We need the body of a small two-wheel robot car, 30,000 a year, without welding. Datum: the middle of the axle.

- Two drives bolt inside it, their outer faces 86 mm apart; the wheel hubs begin 91.6 mm apart. Each drive is 22.5 mm tall, centred on the axle, and reaches from 54.4 mm ahead of it to 11 behind, where a lug 5.2 mm tall runs on to 16.3. It needs room for the shaft's 7.6 mm collar, two M3 screws 20.5 mm ahead and 17.5 apart in height, a 4 mm peg 11 ahead, and room for a 3 mm wide hook that stands out 1.1 mm, 30.5 to 34.7 ahead.
- A ball caster bolts under a level face 13 mm below the axle, with two M3 screws 40 mm apart, 78.5 ahead.
- The deck carries 0.4 kg, four motor leads and a micro servo (body 12 x 23, screws 28 apart).
- Building-kit beams bolt on at both ends: 4 mm holes and M4 threads in 8 mm steps.

Whole car: 200 mm long and 300 g at most, of which the rest takes 130 g.

Everything bolts to flat faces at right angles, so one folded sheet does the job: a deck, two side walls, a front wall with a flange for the caster, and a rear wall with a lip. Six bends make it, and the corners stay open.

5052-H32 bends at a radius of one thickness. The 2 mm sheet fills the space between drives and hubs but for 0.8 mm a side, and gives M4 threads 2.9 turns. At 30,000 a year a die pays for the many openings. Holes beside bends and slots are drilled after bending.

The deck's top lies 18 mm above the axle, so that the drives clear the bend by 2.75 mm. Walls 31 mm high then put the flange 13 mm below the axle. The side walls run on as ears: round in front, with eight 4 mm holes about an 8 mm one, and slanting up at the rear, with two rows of three. Total length is 172.5 mm.

CAD program (CadQuery, mm):

```python
"""Frame: origin on top of the deck, 18 mm above the middle of the axle; z points up and the front to -y."""

import cadquery as cq
from math import asin, atan2, cos, degrees, hypot, radians, sin, tan

SIDES = (1, -1)
SHEET = 2
BEND_R = 2  # one thickness, for 5052-H32
KNEE = BEND_R + SHEET
FRAME_W = 90
FRAME_H = 31
FRONT = -87.5
REAR = 27.5
AXLE_DROP = 18
FRONT_W = 84
REAR_W = 80
RELIEF_W = 2
RELIEF_X = 39  # where the corner reliefs end
GRID = 8  # the building-kit hole grid
GRID_HOLE = 4
M3_CLEAR = 3.4
M4 = 4
EAR_Y = -103
EAR_R = 12
EAR_BORE = 8
EAR_HOLES = 8
TAIL_ROOT = 24.5
TAIL_END = 57.5
TAIL_H = 25
TAIL_ANGLE = 27
TAIL_R = 3.5
TAIL_MARGIN = 4.5
TAIL_HOLES = 3
L_SLOT = [(-72, -18), (-72, -10), (-60, -10)]
AXLE_HOLE = 8
PEG_HOLE = 4.5
HOOK_SLOT = (-34, -30.5)  # room for the gearbox's strap hook
FLANGE_EDGE = -72
FLANGE_R = 5
CASTER_Y = -78.5
CASTER_PITCH = 40
SPARE_PITCH = 64
FACE_Z = -7.2  # upper row of holes in the front wall
SMILE_X = 16
SMILE_L = 12.5
SMILE_Z = -15
SMILE_SAG = 1.1
SMILE_W = 2
LIP_W = 48
LIP_EDGE = 11
LIP_HOLE_Y = 19
REAR_FOOT_W = 51
REAR_HOLE_Z = -6.5
CABLE_HOLE = (0, -30, 12.5)
BOARD_HOLES = [(x, y, 3) for x, y in [(5.3, 1), (-17.7, 1), (19, -24.5), (-25, -32), (-31.5, -9), (25.5, -42.5), (-18, -54.5),
                                      (18, -68.5), (-18, -68.5), (12.5, -72.5), (-12.5, -72.5)]]
ACCESS_HOLES = [(-17.7, 9.3, 6.4), (-18, -62, 6.4)]
EDGE_HOLES = [(5.3, 9.3, 6.4), (12, 21, 6.4), (20, 23, 3), (-30, 20, 3), (-38.5, -52, 3), (-38.5, -25, 3), (35, -72, 10), (-35, -72, 10)]
DECK_SLOTS = [(0, -9.5, 0, 10.5, 3.5), (17, -9.5, 17, 10.5, 3.5), (-17, -9.5, -17, -4.5, 4), (-18.5, -35, -18.5, -27, 3.5),
              (14.3, -31, 33, -31, 3.5), (-6, -80, 6, -80, 3),
              *[(s * 30, -60.5, s * 30, -51, 3.5) for s in SIDES],
              *[(s * 35, 3, s * 35, 12, 3.5) for s in SIDES],
              *[(s * 16.5, -80, s * 32, -80, 3) for s in SIDES]]
SERVO_Y = -57.5  # window for a 9 g micro servo
SERVO_W, SERVO_L = 12.5, 24
SERVO_NOTCH_W, SERVO_NOTCH_L = 2.5, 32
FRONT_GAPS = [((-32, -15), (0, 90)), ((-7, 7), (0, 90)), ((15, 32), (0, 90))]
REAR_GAPS = [((21.5, 33), (40, 90)), ((-36, -28), (40, 90))]
SIDE_GAPS = [((-45, -23), (10, 70))]
MOUNT_X = -20.5
MOUNT_PITCH = 17.5
PEG_X = -11
SIDE_BEND = (FRONT + KNEE + RELIEF_W, REAR - KNEE - RELIEF_W)
EAR_Z = EAR_R - FRAME_H


def polar(r, angle):
    return r * cos(radians(angle)), r * sin(radians(angle))


def tail_point(y, rise=0.0):
    """A point at y on the middle line of the rear ear, or rise above it."""
    return y, TAIL_H / 2 - FRAME_H + (y - TAIL_ROOT) * tan(radians(TAIL_ANGLE)) + rise


TAIL_COLUMNS = [TAIL_END - TAIL_MARGIN - k * GRID * cos(radians(TAIL_ANGLE)) for k in range(TAIL_HOLES)]
EAR_RING = [(EAR_Y + u, EAR_Z + v, GRID_HOLE) for u, v in (polar(GRID, 360 * k / EAR_HOLES) for k in range(EAR_HOLES))]
WALL_HOLES = [(EAR_Y, EAR_Z, EAR_BORE), (0, -AXLE_DROP, AXLE_HOLE), (PEG_X, -AXLE_DROP, PEG_HOLE),
              *[(MOUNT_X, s * MOUNT_PITCH / 2 - AXLE_DROP, M3_CLEAR) for s in SIDES],
              *[(*tail_point(y, s * GRID), GRID_HOLE) for y in TAIL_COLUMNS for s in SIDES]]
WALL_SLOTS = [(HOOK_SLOT[0], -AXLE_DROP, HOOK_SLOT[1], -AXLE_DROP, PEG_HOLE),
              (*tail_point(TAIL_COLUMNS[-1]), *tail_point(TAIL_COLUMNS[0]), GRID_HOLE)]
L_SLOTS = [(*a, *b, GRID_HOLE) for a, b in zip(L_SLOT, L_SLOT[1:])]
FACE_HOLES = [(s * 3 * GRID, z, GRID_HOLE) for s in SIDES for z in (FACE_Z, FACE_Z - 2 * GRID)]
FACE_THREADS = [(s * GRID, FACE_Z, M4) for s in SIDES]
FLANGE_HOLES = [(s * pitch / 2, CASTER_Y, d) for s in SIDES for pitch, d in ((CASTER_PITCH, M3_CLEAR), (SPARE_PITCH, GRID_HOLE))]
LIP_THREADS = [(s * GRID, LIP_HOLE_Y, M4) for s in SIDES]
REAR_THREADS = [(0, REAR_HOLE_Z, M4)]


def openings(plane, depth, holes=(), slots=()):
    cut = cq.Sketch()
    for u, v, d in holes:
        cut = cut.push([(u, v)]).circle(d / 2).reset()
    for u0, v0, u1, v1, width in slots:
        length, angle = hypot(u1 - u0, v1 - v0), degrees(atan2(v1 - v0, u1 - u0))
        cut = cut.push([((u0 + u1) / 2, (v0 + v1) / 2)]).slot(length, width, angle).reset()
    return plane.placeSketch(cut.clean()).extrude(depth)


def deck_plate():
    reliefs = [(s * (RELIEF_X + RELIEF_W / 2), y, s * FRAME_W / 2, y, RELIEF_W)
               for y in (SIDE_BEND[0] - RELIEF_W / 2, SIDE_BEND[1] + RELIEF_W / 2) for s in SIDES]
    return (
        cq.Workplane("XY", origin=(0, (FRONT + REAR) / 2, 0))
        .rect(FRAME_W - 2 * KNEE, REAR - FRONT - 2 * KNEE)
        .extrude(-SHEET)
        .cut(openings(cq.Workplane("XY"), -SHEET, slots=reliefs))
    )


def servo_window():
    plane = cq.Workplane("XY", origin=(0, SERVO_Y, 0))
    notches = plane.slot2D(SERVO_NOTCH_L, SERVO_NOTCH_W, 90).extrude(-SHEET)
    return plane.rect(SERVO_W, SERVO_L).extrude(-SHEET).edges("|Z").fillet(0.5).union(notches)


def side_wall(s):
    """A side wall with both its ears, in y and z."""
    ear_top = EAR_Z + EAR_R
    tips = [tail_point(TAIL_END, t * TAIL_H / 2) for t in (-1, 1)]
    notches = [(SIDE_BEND[1], TAIL_H - FRAME_H), (SIDE_BEND[0], ear_top)]
    wall = (
        cq.Workplane("YZ", origin=(s * FRAME_W / 2, 0, 0))
        .polyline([(EAR_Y, -FRAME_H), (TAIL_ROOT, -FRAME_H), *tips, tail_point(TAIL_ROOT, TAIL_H / 2), notches[0],
                   (SIDE_BEND[1], -KNEE), (SIDE_BEND[0], -KNEE), notches[1], (EAR_Y, ear_top)])
        .threePointArc((EAR_Y - EAR_R, EAR_Z), (EAR_Y, -FRAME_H))
        .close()
        .extrude(-s * SHEET)
        .edges("|X and >Y")
        .fillet(TAIL_R)
    )
    for y, z in notches:
        corner = cq.selectors.NearestToPointSelector((s * (FRAME_W - SHEET) / 2, y, z))
        wall = wall.edges(corner).fillet(SHEET / 2)
    return wall


def smile():
    """One curved slot of the front wall, at x = 0."""
    r = (SMILE_L**2 / 4 + SMILE_SAG**2) / (2 * SMILE_SAG)
    half = degrees(asin(SMILE_L / 2 / r))
    left, right = -90 - half, -90 + half
    inner, outer = r - SMILE_W / 2, r + SMILE_W / 2
    tip_x, tip_z = (a + b for a, b in zip(polar(r, right), polar(SMILE_W / 2, half)))
    return (
        cq.Workplane("XZ", origin=(0, FRONT, SMILE_Z - SMILE_SAG + r))
        .moveTo(*polar(outer, left))
        .threePointArc((0, -outer), polar(outer, right))
        .threePointArc((tip_x, tip_z), polar(inner, right))
        .threePointArc((0, -inner), polar(inner, left))
        .threePointArc((-tip_x, tip_z), polar(outer, left))
        .close()
        .extrude(-SHEET)
    )


def rear_wall():
    half = [(REAR_W / 2, -KNEE), (REAR_FOOT_W / 2, KNEE - FRAME_H)]
    return (
        cq.Workplane("XZ", origin=(0, REAR, 0))
        .polyline([*[(-x, z) for x, z in half], *half[::-1]])
        .close()
        .extrude(SHEET)
    )


def flange(width, root, edge):
    return (
        cq.Workplane("XY", origin=(0, (root + edge) / 2, -FRAME_H))
        .rect(width, abs(edge - root))
        .extrude(SHEET)
        .edges("|Z and >Y" if edge > root else "|Z and <Y")
        .fillet(FLANGE_R)
    )


def bend(plane, centre, start, way, span, sweep=(0, 90)):
    """A bend about centre, seen on plane: from the direction start, turning way, over span along the plane's normal."""
    a, b = (start + way * angle for angle in sweep)
    middle = (a + b) / 2
    return (
        cq.Workplane(plane)
        .workplane(offset=span[0])
        .center(*centre)
        .moveTo(*polar(BEND_R, a))
        .lineTo(*polar(KNEE, a))
        .threePointArc(polar(KNEE, middle), polar(KNEE, b))
        .lineTo(*polar(BEND_R, b))
        .threePointArc(polar(BEND_R, middle), polar(BEND_R, a))
        .close()
        .extrude(span[1] - span[0])
    )


low = KNEE - FRAME_H
across = (-FRONT_W / 2, FRONT_W / 2)
section = "ZX"
bottom = cq.Workplane("XY", origin=(0, 0, -FRAME_H))

# Deck
frame = (
    deck_plate()
    .cut(openings(cq.Workplane("XY"), -SHEET, [CABLE_HOLE, *BOARD_HOLES, *ACCESS_HOLES], DECK_SLOTS))
    .cut(servo_window())
)

# Side walls
for s in SIDES:
    outside = cq.Workplane("YZ", origin=(s * FRAME_W / 2, 0, 0))
    wall = side_wall(s).cut(openings(outside, -s * SHEET, EAR_RING + WALL_HOLES, WALL_SLOTS + L_SLOTS))
    frame = frame.union(bend(section, (-KNEE, s * (FRAME_W / 2 - KNEE)), 0, s, SIDE_BEND)).union(wall)

# Front wall and caster flange
front = (
    cq.Workplane("XZ", origin=(0, FRONT, -FRAME_H / 2))
    .rect(FRONT_W, FRAME_H - 2 * KNEE)
    .extrude(-SHEET)
    .cut(openings(cq.Workplane("XZ", origin=(0, FRONT, 0)), -SHEET, FACE_HOLES + FACE_THREADS))
)
for s in SIDES:
    front = front.cut(smile().translate((s * SMILE_X, 0, 0)))
caster_flange = flange(FRONT_W, FRONT + KNEE, FLANGE_EDGE).cut(openings(bottom, SHEET, FLANGE_HOLES))
frame = (
    frame.union(bend("YZ", (FRONT + KNEE, -KNEE), 90, 1, across))
    .union(front)
    .union(bend("YZ", (FRONT + KNEE, low), 180, 1, across))
    .union(caster_flange)
)

# Rear wall and lip
rear = rear_wall().cut(openings(cq.Workplane("XZ", origin=(0, REAR, 0)), SHEET, REAR_THREADS))
lip = flange(LIP_W, REAR - KNEE, LIP_EDGE).cut(openings(bottom, SHEET, LIP_THREADS))
frame = (
    frame.union(bend("YZ", (REAR - KNEE, -KNEE), 90, -1, (-REAR_W / 2, REAR_W / 2)))
    .union(rear)
    .union(bend("YZ", (REAR - KNEE, low), 0, -1, (-LIP_W / 2, LIP_W / 2)))
    .union(lip)
)

# Openings in the bends, and the holes that are drilled after bending
for span, sweep in FRONT_GAPS:
    frame = frame.cut(bend("YZ", (FRONT + KNEE, -KNEE), 90, 1, span, sweep))
for span, sweep in REAR_GAPS:
    frame = frame.cut(bend("YZ", (REAR - KNEE, -KNEE), 90, -1, span, sweep))
for span, sweep in SIDE_GAPS:
    frame = frame.cut(bend(section, (-KNEE, KNEE - FRAME_W / 2), 0, -1, span, sweep))
frame = frame.cut(openings(cq.Workplane("XY"), -KNEE, EDGE_HOLES))

result = frame
```
